The body of a small robot is split down the middle. Inside, one part must carry the battery holder and two circuit boards, and tie the two half floors together.

Datum: the axle's middle; x sideways, y to the rear, in mm. The part lies on boss tops, all at one height.

- Bosses with M3 threads: (±44, 51) and (±108, 100). Plain rests: (±40, 27).
- The battery holder stands on it, centred at (0, 27), and shares the screws at (±44, 51). The battery weighs 185 g.
- Drive board: M2.5 holes at 92 x 60 about (52, 94). Computer: M2.5 holes at 58 x 49 about (-39.5, 96). Both need 5 of air beneath.
- Motor plugs, up to 24 x 8, pass up through it at (0, 53), the second one beside the first one's leads, which are 1.5 thick.
- Keep clear: camera feet at x = ±58 to ±69, y 0 to 16; wheel wells beyond x = ±81, forward of y 55; panel controls beyond x = ±105, behind y 115.
- Two a year.

Every support is at one height, so the part stays flat: 2 mm sheet of 5052-H32 aluminium, laser-cut, with no bends. Metal also makes a stiff tie between the two half floors, which are screwed to it on both sides of the seam.

The outline is narrow in front, 112 mm, to pass between the camera's feet. Behind the wheel wells it widens to 228 mm to reach the outer bosses, then narrows to 206 mm beside the panel controls. All its corners have a 3 mm radius.

Four 3.4 mm holes take the M3 screws, and the front pair also holds the battery holder. The battery rests over the two plain pads, so its weight doesn't hang from the screws.

Eight 4.2 mm holes take clinched standoffs, 8 mm long, for the two boards. They start level with the sheet's underside, so 6 mm of air remains above the sheet. They need no nuts underneath, where nobody could reach them once the tray is in. A slot of 30 x 11 mm passes a motor plug, and there is a window of 62 x 34 mm under each board.

CAD program (CadQuery, mm):

```python
"""Tray. Carries battery and boards, and ties the halves' floors together."""

import cadquery as cq

M3_CLEAR = 3.4
GROMMET_AT = (0, 53)
SHEET_T = 2
TRAY_OUTLINE = [(56, 7), (56, 59), (114, 59), (114, 108), (103, 108), (103, 129)]
CRADLE_SCREW = (44, 51)
TRAY_SCREW = (108, 100)
TRAY_SLOT = (30, 11)  # passes a motor plug
TRAY_WINDOW = (62, 34)
STANDOFF_D = 4.2
BOARD_AT = (52, 94)
BOARD_HOLES = (92, 60)
COMPUTER_AT = (-49.5, 96)
COMPUTER_HOLES = (58, 49)
COMPUTER_HOLE_X = 10
BOARD_POSTS = [(BOARD_AT[0] + i * BOARD_HOLES[0] / 2, BOARD_AT[1] + j * BOARD_HOLES[1] / 2) for i in (-1, 1) for j in (-1, 1)]
COMPUTER_POSTS = [(COMPUTER_AT[0] + COMPUTER_HOLE_X + i * COMPUTER_HOLES[0] / 2, COMPUTER_AT[1] + j * COMPUTER_HOLES[1] / 2) for i in (-1, 1) for j in (-1, 1)]


def both_sides(points):
    return [(s * x, y) for s in (1, -1) for x, y in points]


def tray_blank():
    """The tray's outline with its clearance holes and windows."""
    blank = (
        cq.Workplane("XY")
        .polyline(TRAY_OUTLINE + [(-x, y) for x, y in reversed(TRAY_OUTLINE)])
        .close()
        .extrude(SHEET_T)
        .edges("|Z")
        .fillet(3)
    )
    screws = (
        cq.Workplane("XY")
        .pushPoints(both_sides([CRADLE_SCREW, TRAY_SCREW]))
        .circle(M3_CLEAR / 2)
        .extrude(SHEET_T)
    )
    slot = cq.Workplane("XY").center(*GROMMET_AT).slot2D(*TRAY_SLOT).extrude(SHEET_T)
    windows = (
        cq.Workplane("XY")
        .pushPoints([BOARD_AT, COMPUTER_AT])
        .rect(*TRAY_WINDOW)
        .extrude(SHEET_T)
        .edges("|Z")
        .fillet(5)
    )
    return blank.cut(screws).cut(slot).cut(windows)


posts = (
    cq.Workplane("XY")
    .pushPoints(BOARD_POSTS + COMPUTER_POSTS)
    .circle(STANDOFF_D / 2)
    .extrude(SHEET_T)
)
tray = tray_blank().cut(posts)

result = tray
```
